- Two of these clamp a gearbox, one on each side, and hang it under the chassis board of a toy-sized robot car.
- Datum: the board's top face, on the slot's centre.
- Board: 1.6 mm thick, with a slot 12 mm long and at least 2.3 mm wide. It is also cut away for the upper screw's head and nut, which reach up to 0.7 mm above its underside.
- Gearbox: 18.8 mm wide and 22.4 mm high, its top against the board's underside. Its rear edge is 5 mm behind the slot's centre.
- Two M3 × 30 screws cross the gearbox, 4.05 and 21.55 mm below datum. Each has a 2.4 mm nut.
- Room: a circuit board lies 10 mm above datum. A wheel turns 5.6 mm outside the gearbox, and a 2.4 mm screw head must fit between.
- Load: the wheel's stall torque of 0.08 N m, either way, shared by two plates.
- Dry indoor use; 40,000 a year.

The plate has to drop through the slot, stop there and take two screws. A flat T does all three, so it is routed from 1.6 mm FR4 without any bending.

The stem is 11 mm wide in the 12 mm slot. The head is 14.2 mm wide and 4 mm high, so it rests on the board beyond both slot ends and stays well under the circuit board above. All corners have 0.5 mm radii, and those under the head fit into the stem's 0.5 mm gap at each end.

At stall the gearbox pivots on its rear edge while the head holds about 6.5 mm ahead of centre: 40 N mm / 11.5 mm = 3.5 N per plate, which is little for this section.

The holes are 3.5 mm, so the gearbox can be pushed up against the board before the screws are tightened. Only about 1.1 mm of laminate remains below the lower hole.

The model, in CadQuery:

```python
"""Motor plate."""

import cadquery as cq

SIDES = (1, -1)  # upper, lower hole
TYRE_R = 33.0
BOX_H = 22.4
MOUNT_PITCH = 17.5
AXLE_Z = TYRE_R
BOARD_T = 1.6
BOARD_Z = AXLE_Z + BOX_H / 2
DECK_Z = BOARD_Z + BOARD_T
ROUTER_R = 0.5
STEM_W, STEM_L, HEAD_W, HEAD_H = 11.0, 22.8, 14.2, 4.0
PLATE_HOLE_D = 3.5  # lets the gearbox be set against the chassis before the screws are tightened


def motor_plate_outline():
    """A T whose head lies on the chassis; Y = 0 is the chassis' top."""
    stem_end = -BOARD_T - STEM_L
    half = [(STEM_W / 2, stem_end), (STEM_W / 2, 0), (HEAD_W / 2, 0), (HEAD_W / 2, HEAD_H)]
    points = [*half, *[(-x, y) for x, y in reversed(half)]]
    return cq.Sketch().polygon([*points, points[0]]).vertices().fillet(ROUTER_R).reset()


PLATE_HOLES = [(0, AXLE_Z - DECK_Z + s * MOUNT_PITCH / 2) for s in SIDES]

plate = (
    cq.Workplane("XY")
    .placeSketch(motor_plate_outline())
    .extrude(BOARD_T)
    .faces(">Z")
    .workplane(origin=(0, 0, 0))
    .pushPoints(PLATE_HOLES)
    .hole(PLATE_HOLE_D)
)

result = plate
```
